A 230 V workshop hoist for 500 kg on one line and 1000 kg on two must show its ratings where the user can read them from below. The place is one side of its powder-coated steel frame, which is flat and free over 251 mm of length and 94 mm of height, between the roof's bend and the lower edge. The label has to stay on and readable through dust, splashing water and wiping with greasy hands, and 30,000 hoists are built a year.

The label is a plain rectangle of polyester film (PET), 147 x 62 mm and 0.2 mm thick. PET does not swell in water and stands up to grease, which paper would not.

The size uses two thirds of the free height, so that the ratings can be printed large enough to read from the floor. It still leaves 32 mm of the flat's height, so the film need not run over the bend or the lower edge, where it would start to lift.

Its corners have a radius of 1 mm, as a sharp corner is the first to catch a cloth and peel.

The film is self-adhesive and is kiss-cut on a steel-rule die: the blade goes through the film and stops at the backing, from which each label is peeled. It needs no holes in the frame.

CAD program (OpenSCAD, mm):

```openscad
// Rating label.

$fn = 96;

label = [147, 62, 0.2];
corner = 1;

linear_extrude(label[2])
    offset(r = corner)
        square([label[0] - 2 * corner, label[1] - 2 * corner], center = true);
```
